This is the front housing of a planetary servo gearbox. It carries the output shaft and bolts to the customer's bracket. Stations are in mm from the mounting face, positive toward the motor.

- Bracket: pilot 110 h7, 5 high; 120 square face; four 9 mm holes on 130, on the diagonals.
- Two sealed bearings, 35 x 72 x 17, at -3 to 14 and 24 to 41. They load the housing with 3.5 and 2.0 kN, plus 1.5 kN of thrust toward the motor.
- An 88 mm planet carrier turns from station 43.5 onward.
- A ring gear, 120 outside, starts at 51 with a recess 101 across and 6 deep. Planet teeth turn beyond 57.
- Eight M5 screws come through the ring on 110, 8° either side of each diagonal, and end at 41.5. Two 5 x 12 spring pins, at 0° and 180° on the same circle, enter by half.
- Peak torque 645 N m; IP65; 2,000 a year.

The housing must hold two bearings, a gear ring and the bracket true to one axis. I turn it from both ends of 6061-T6 square bar; 2,000 a year doesn't force a casting die.

Both bearings bear on one 65 mm shoulder, from 14 to 24, so each takes thrust one way. Their bores are 0.02 under 72 for a press fit. The flange is 15 thick. Behind it the neck drops to 100, which leaves room for the mounting screws' heads and still 14 mm of wall round the bearings.

At 41 the body widens to a 120 rim, 10 long, whose threads take the M5 screws. A 91 bore clears the turning carrier by 1.5 all round. The spigot is 5 long in the ring's 6 mm recess and so stops 1 mm short of the planets. Its groove, 1.15 deep, squeezes a 1.5 mm O-ring by 23%. A relief at the pilot's root lets the face seat flat.

CAD program (CadQuery, mm):

```python
"""Output housing."""

import math
import cadquery as cq

RING_AT = 51
LEAD = 0.5  # lead-in chamfer
NOOK = -0.4  # radius in a turned corner
SLIP = 0.02  # off a spigot
SEAT_TIGHT = 0.02  # off an aluminium bore round a pressed bearing, M7
DRILL_ANGLE = 140
CORD_GROOVE_W = 2
CORD_GROOVE_DEPTH = 1.15
CORD_LAND = 1.5  # from a joint face to the groove
B6207 = (35, 72, 17)
FLANGE, FLANGE_CORNER_D, FLANGE_FACE_D, FLANGE_T, FLANGE_BEVEL = 120, 160, 152, 15, 1
PILOT_D, PILOT_H = 110, 5
PILOT_CHAMFER, PILOT_RELIEF_W, PILOT_RELIEF_DEPTH = 1, 2, 0.4
MOUNT_PCD, MOUNT_HOLE = 130, 9
DIAGONALS = [45, 135, 225, 315]
NECK_D = 100
RIM_AT, RIM_CHAMFER = 41, 2
RING_D = 120
SPIGOT_D, SPIGOT_L, RECESS_D = 101, 5, 91
FRONT_BEARING_AT = -3
BACK_BEARING_AT, HOUSING_SHOULDER_D, RECESS_AT = 24, 65, 42.5
BOLT_PCD = 110
BOLT_ANGLES = [a + side * 8 for a in DIAGONALS for side in (-1, 1)]  # in pairs, 8° either side of each diagonal
DOWEL_D = 5
DOWEL_DEPTH = 6.5
DOWEL_ANGLES = [0, 180]
HOUSING_OUTSIDE = [
    (PILOT_D - SLIP, -PILOT_H, PILOT_CHAMFER), (PILOT_D - SLIP, 0), (FLANGE_FACE_D, 0), (FLANGE_CORNER_D, FLANGE_BEVEL),
    (FLANGE_CORNER_D, FLANGE_T, LEAD), (NECK_D, FLANGE_T, -2), (NECK_D, RIM_AT, -2), (RING_D, RIM_AT, RIM_CHAMFER),
    (RING_D, RING_AT, 0.3), (SPIGOT_D - SLIP, RING_AT, NOOK), (SPIGOT_D - SLIP, RING_AT + SPIGOT_L, LEAD)]
HOUSING_BORE = B6207[1] - SEAT_TIGHT
HOUSING_INSIDE = [
    (HOUSING_BORE, -PILOT_H, LEAD), (HOUSING_BORE, FRONT_BEARING_AT + B6207[2], NOOK), (HOUSING_SHOULDER_D, FRONT_BEARING_AT + B6207[2]),
    (HOUSING_SHOULDER_D, BACK_BEARING_AT), (HOUSING_BORE, BACK_BEARING_AT, NOOK), (HOUSING_BORE, RECESS_AT, LEAD),
    (RECESS_D, RECESS_AT, -2), (RECESS_D, RING_AT + SPIGOT_L, LEAD)]
PILOT_RELIEF = (PILOT_D - 2 * PILOT_RELIEF_DEPTH, -PILOT_RELIEF_W, PILOT_RELIEF_W)
HOUSING_GROOVE = (SPIGOT_D - 2 * CORD_GROOVE_DEPTH, RING_AT + CORD_LAND, CORD_GROOVE_W)


def tan(degrees):
    return math.tan(math.radians(degrees))


def polar(radius, angle):
    return radius * math.cos(math.radians(angle)), radius * math.sin(math.radians(angle))


def bolt_circle(diameter, angles):
    """Places on a circle."""
    return [polar(diameter / 2, a) for a in angles]


def half_section(outside, inside):
    """The section of a turned piece."""
    points = outside + inside[::-1]
    corners = [(d / 2, z) for d, z, *_ in points]
    section = cq.Sketch().polygon(corners + corners[:1]).reset()
    for d, z, edge in (p for p in points if len(p) == 3):
        section.vertices(cq.selectors.NearestToPointSelector((d / 2, z, 0)))
        section = section.chamfer(edge) if edge > 0 else section.fillet(-edge)
        section.reset()
    return section


def groove_ring(groove, deeper=3):
    d, z, width = groove
    return cq.Workplane("XY", origin=(0, 0, z)).circle((d + deeper) / 2).circle(d / 2).extrude(width)


def dowel_hole():
    return (
        cq.Workplane("XZ")
        .polyline([
            (0, 0), (DOWEL_D / 2, 0), (DOWEL_D / 2, -DOWEL_DEPTH),
            (0, -DOWEL_DEPTH - DOWEL_D / 2 / tan(DRILL_ANGLE / 2))])
        .close()
        .revolve(360, (0, 0, 0), (0, 1, 0))
    )


housing = (
    cq.Workplane("XZ")
    .placeSketch(half_section(HOUSING_OUTSIDE, HOUSING_INSIDE))
    .revolve(360, (0, 0, 0), (0, 1, 0))
)
housing = housing.cut(cq.Workplane("XY").circle(FLANGE_CORNER_D).rect(FLANGE, FLANGE).extrude(FLANGE_T))
for groove in (PILOT_RELIEF, HOUSING_GROOVE):
    housing = housing.cut(groove_ring(groove))
housing = (
    housing
    .copyWorkplane(cq.Workplane("XY", origin=(0, 0, FLANGE_T)))
    .pushPoints(bolt_circle(MOUNT_PCD, DIAGONALS))
    .hole(MOUNT_HOLE, FLANGE_T + 1)
    .copyWorkplane(cq.Workplane("XY", origin=(0, 0, RING_AT)))
    .pushPoints(bolt_circle(BOLT_PCD, BOLT_ANGLES))
    .hole(5, RING_AT - RIM_AT)  # M5
)
for x, y in bolt_circle(BOLT_PCD, DOWEL_ANGLES):
    housing = housing.cut(dowel_hole().translate((x, y, RING_AT)))

result = housing
```
